- Closes the back of a six-way outlet bank, keeps its 18 contacts in and locates three bus rails.
- Datum: middle of the bank's back face.
- Bank: pockets open to its back and reach y = ±15.8 mm. Hook windows at x = -48.1, 1.5 and 51.1, above and below, with catch edges 11.9 mm ahead of the back.
- Contacts: forks 4.4 × 3.9 mm pass rearward. Outlets sit at x = ±12.4, ±37.2 and ±62; live forks 2 mm right of these at y = ±7, earth forks 2 mm left at y = 0. Loose contacts must find their openings.
- Rails: 0.8 mm thick, on edge along y = 0 and ±7, front edges 4.2 mm behind the datum.
- Leads are soldered to the outer rails at x = 70, at 230 V; the middle rail is earth.
- Load: 40 N rearward through one outlet's contacts.
- 40,000 a year, fitted by hand without tools.

It touches live metal and has to snap in, so it is PA6-GF30 V0 in a straight-pull mould, with no slides. The plate's edge stands 0.1 mm outside the root of each hook, and unbroken it would trap the steel that forms the barb's underside. A notch 0.1 mm deep and 3.4 mm wide behind each hook lets that steel out to the rear. It ends flush with the hook's root: any deeper, it would undercut the side that stretches as the hook bends.

A 1.5 mm plate carries 18 windows of 4.7 × 4.2 mm. Their front edges are chamfered 0.6 mm as funnels, so the plate goes on over all the forks at once.

Six hooks catch 12 mm forward, and their tips reach 14.5 mm. They bend about 0.7 mm on the way in: 1.5 × 1.3 × 0.7 / 12² = 0.9% strain. A push on an end outlet puts about 25 N on each hook of the nearest pair, or 25 / (3 × 1.2) = 7 MPa.

Behind the plate, long ribs 4 mm high stand beside the rails and stiffen it. Five cross ribs have notches 1.1 mm wide, in which the rails bottom at the right depth. Beside the soldered live joints, two barriers 9 mm high stand between them and the earth rail, so a stray strand is less likely to bridge the gap.

CAD program (FreeCAD, mm):

```python
"""Retainer."""

import math

import FreeCAD as App
import Part
from FreeCAD import Vector

DRAFT = 0.5
WAYS, PITCH = 6, 24.8
OUTLETS = [(i - (WAYS - 1) / 2) * PITCH for i in range(WAYS)]
BEZEL_H = 36
BEZEL_R = 0.8
GROOVE = (23, 31.6, 6, 4.5)  # the bank's room for a plug's shroud: width, height, chamfer and corner radius
POLES = {"line": (2, 7), "earth": (-2, 0), "neutral": (2, -7)}
PINS = [(x + u, v) for x in OUTLETS for u, v in POLES.values()]
WALL, SKIN, ROOT_R = 1.5, 1.2, 0.4
BANK_L = (WAYS - 1) * PITCH + GROOVE[0] + 2 * SKIN
FIT = 0.3  # of a contact in its window, and of a rail in its seats
WEBS = [x + PITCH / 2 for x in OUTLETS[:-1]]
HOOKS = [x + 1.5 for x in WEBS[::2]]
HOOK_W, HOOK_L, HOOK_T, HOOK_BARB, HOOK_RAMP = 3, 12, 1.2, 0.8, 2.5
NOTCH_W, NOTCH = HOOK_W + 0.4, 0.1  # in the plate's edge behind each hook, for the steel under its barb
RETAINER_L, RETAINER_H, FUNNEL = BANK_L - 2, GROOVE[1] - 0.4, 0.6
RIB_L, RIB_T, RIB_H = RETAINER_L - 2, 1.1, 4
FIN_L, FIN_H = 5, 9  # barriers between the live leads' joints and the earth rail
STRIP = 0.65
STRIP_R = 1.3
BOX_H = 2 * (STRIP + STRIP_R)
LEAF_W = 4.4
RAIL_T = 0.8
RAIL_SEAT = WALL + 2.7


def block(x, y, top, length, width, height):
    """A box centred on x and y, down from top"""
    return Part.makeBox(length, width, height, Vector(x - length / 2, y - width / 2, top - height))


def rib(x, y, length, width, height):
    """A drafted rib, down from the plate's underside"""
    d = height * math.tan(math.radians(DRAFT))
    u, v = length / 2, width / 2
    wedge = Part.makeWedge(-u, 0, -v, d - v, d - u, u, height, v, v - d, u - d)
    wedge.rotate(Vector(0, 0, 0), Vector(1, 0, 0), -90)
    wedge.translate(Vector(x, y, -WALL))
    return wedge


def prism(points, direction):
    return Part.Face(Part.makePolygon(points + points[:1])).extrude(direction)


def hook_width():
    """The drafted sides of a pair of hooks"""
    tip = HOOK_L + HOOK_RAMP
    base_w = HOOK_W / 2
    tip_w = base_w - (WALL + tip) * math.tan(math.radians(DRAFT))
    outline = [(-base_w, -WALL), (base_w, -WALL), (tip_w, tip), (-tip_w, tip)]
    return prism([Vector(x, -BEZEL_H / 2, z) for x, z in outline], Vector(0, BEZEL_H, 0))


def hooks():
    edge, tip = RETAINER_H / 2, HOOK_L + HOOK_RAMP
    outline = [(edge - HOOK_T - 0.2, 0), (edge - NOTCH, 0), (edge, HOOK_L), (edge + HOOK_BARB, HOOK_L),
               (edge + HOOK_BARB, HOOK_L + 0.4), (edge - 0.2, tip), (edge - HOOK_T, tip)]
    hook = prism([Vector(-HOOK_W, y, z) for y, z in outline], Vector(2 * HOOK_W, 0, 0))
    return hook.fuse(hook.mirror(Vector(0, 0, 0), Vector(0, 1, 0))).common(hook_width())


rows = POLES["line"][1]
inner_x, inner_y = RETAINER_L / 2 - BEZEL_R, RETAINER_H / 2 - BEZEL_R
retainer = block(0, 0, 0, RETAINER_L, RETAINER_H, WALL)
retainer = retainer.makeFillet(BEZEL_R, [e for e in retainer.Edges if e.BoundBox.ZLength > WALL / 2])
retainer = retainer.cut([block(x, y, 1, LEAF_W + FIT, BOX_H + FIT, WALL + 2) for x, y in PINS])
rims = [
    e for e in retainer.Edges
    if abs(e.CenterOfMass.z) < 1e-4
    and abs(e.CenterOfMass.x) < inner_x
    and abs(e.CenterOfMass.y) < inner_y
]
retainer = retainer.makeChamfer(FUNNEL, rims)

# barriers beside the rails
ribs = [rib(0, (i - 1.5) * rows, RIB_L, RIB_T, RIB_H) for i in range(4)]
retainer = retainer.fuse(ribs).removeSplitter()
roots = [
    e for e in retainer.Edges
    if abs(e.CenterOfMass.z + WALL) < 1e-4
    and min(abs(e.Length - RIB_L), abs(e.Length - RIB_T)) < 1e-3
]
retainer = retainer.makeFillet(ROOT_R, roots)

fins = [rib((RIB_L - FIN_L) / 2, y, FIN_L, RIB_T, FIN_H) for y in (-rows / 2, rows / 2)]
# cross ribs, notched as the rails' seats
cross_ribs = [rib(x, 0, RIB_T, 3 * rows, RIB_H) for x in WEBS]
seats = [block(0, y, -RAIL_SEAT, RETAINER_L, RAIL_T + FIT, RIB_H) for _, y in POLES.values()]
# flush with the hooks' roots
notches = [block(x, side * RETAINER_H / 2, 0, NOTCH_W, 2 * NOTCH, WALL) for x in HOOKS for side in (-1, 1)]
retainer = retainer.fuse(fins + cross_ribs).removeSplitter().cut(seats + notches)

pair = hooks()
retainer = retainer.fuse([pair.translated(Vector(x, 0, 0)) for x in HOOKS])

result = retainer.removeSplitter()
Part.show(result)
```
